At each end of a steel piston core 21.7 mm in diameter, a head must hold a 22 x 16 x 2.55 lip seal against air at up to 8 bar, a thrust of 304 N, and carry a 13 x 5.3 x 3 mm polyurethane washer as the end stop. Measured from the core's end face, the core offers an 8 mm pilot bore 3.2 mm deep and then 6.8 mm of M5 thread; the head runs in a 22 mm bore, may add 4 mm to the core and must let the washer stand 1 mm proud. Dealers renew the seal from the open end of the bore with a hand key, so 6,000 heads a year must come out without disturbing the core.

Air pressure and the end stop both press the head onto the core. The M5 stem therefore only has to keep it in place, and aluminium 6061-T6 is strong enough and light. It is turned from bar, with pilot, shoulder and seal seat cut in one chucking so that they run true. The 7.97 mm pilot centres the head, since a thread would not.

The seal seat is 16 mm in diameter and 3 mm wide, open toward the core. The core's end face closes the groove, so the seal slips on without being stretched over a flange.

The washer sits 2 mm deep behind a 12.4 mm lip and needs no glue. A socket for a 4 mm key lies under the washer's 5.3 mm hole, so the head can be unscrewed with the washer in place.

The model, in FreeCAD:

```python
"""Piston head. Threaded stem toward -z, bumper seat and key socket toward +z; the core's end face, on z = 0, closes the seal's groove."""

import math
import FreeCAD as App
import Part
from FreeCAD import Vector

EDGE = 0.3
PISTON_D = 21.7
PILOT_D = 8
HEAD_T, HEAD_CHAMFER = 4, 0.6
PILOT_L, PILOT_PLAY, STEM_D, STEM_L, UNDERCUT_D, UNDERCUT_W = 3, 0.03, 5, 9.3, 3.8, 1.3
SEAL_ROOT_D = 16
SEAL_GROOVE_W = 3
BUMPER_SEAT, BUMPER_ROOM_D, LIP_D, LIP_W = 2, 13.1, 12.4, 0.8  # the lip keeps the bumper in
HEX_AF, HEX_DEPTH, HEX_DRILL, HEX_DRILL_DEPTH = 4.05, 2.5, 4.1, 3.2  # for a 4 mm key


def tan(degrees):
    return math.tan(math.radians(degrees))


def revolved(points):
    """A solid turned about z from its (radius, z) half profile."""
    outline = [Vector(r, 0, z) for r, z in points]
    face = Part.Face(Part.makePolygon(outline + outline[:1]))
    return face.revolve(Vector(0, 0, 0), Vector(0, 0, 1), 360)


def lead_in(d):
    """The chamfer at the mouth of a hole, from z = 0 downward."""
    return Part.makeCone(d / 2 - EDGE, d / 2 + EDGE, 2 * EDGE, Vector(0, 0, -2 * EDGE))


def drilled(d, depth, point=140):
    """A blind hole with its drill point, from z = 0 downward."""
    return revolved([(0, 0), (0, -depth - d / 2 / tan(point / 2)), (d / 2, -depth), (d / 2, 0)])


key_hole, floor = drilled(HEX_DRILL, HEX_DRILL_DEPTH), HEAD_T - BUMPER_SEAT
pilot_r = (PILOT_D - PILOT_PLAY) / 2
head = revolved([
    (0, -STEM_L),
    (STEM_D / 2 - HEAD_CHAMFER, -STEM_L),
    (STEM_D / 2, -STEM_L + HEAD_CHAMFER),
    (STEM_D / 2, -PILOT_L - UNDERCUT_W),
    (UNDERCUT_D / 2, -PILOT_L - UNDERCUT_W),
    (UNDERCUT_D / 2, -PILOT_L),
    (pilot_r - EDGE, -PILOT_L),
    (pilot_r, -PILOT_L + EDGE),
    (pilot_r, 0),
    (SEAL_ROOT_D / 2 - EDGE, 0),
    (SEAL_ROOT_D / 2, EDGE),
    (SEAL_ROOT_D / 2, SEAL_GROOVE_W),
    (PISTON_D / 2 - EDGE, SEAL_GROOVE_W),
    (PISTON_D / 2, SEAL_GROOVE_W + EDGE),
    (PISTON_D / 2, HEAD_T - EDGE),
    (PISTON_D / 2 - EDGE, HEAD_T),
    (LIP_D / 2, HEAD_T),
    (LIP_D / 2, HEAD_T - LIP_W),
    (BUMPER_ROOM_D / 2, HEAD_T - LIP_W),
    (BUMPER_ROOM_D / 2, floor),
    (0, floor),
])
head = head.cut(lead_in(LIP_D).translated(Vector(0, 0, HEAD_T)))
head = head.cut(key_hole.translated(Vector(0, 0, floor)))
head = head.cut(lead_in(HEX_DRILL).translated(Vector(0, 0, floor)))

hex_r = HEX_AF / 2 / math.cos(math.radians(30))
corners = [
    Vector(hex_r * math.cos(math.radians(60 * i)), hex_r * math.sin(math.radians(60 * i)), floor)
    for i in range(6)
]
hexagon = Part.Face(Part.makePolygon(corners + corners[:1]))
head = head.cut(hexagon.extrude(Vector(0, 0, -HEX_DEPTH)))

result = head
Part.show(result)
```
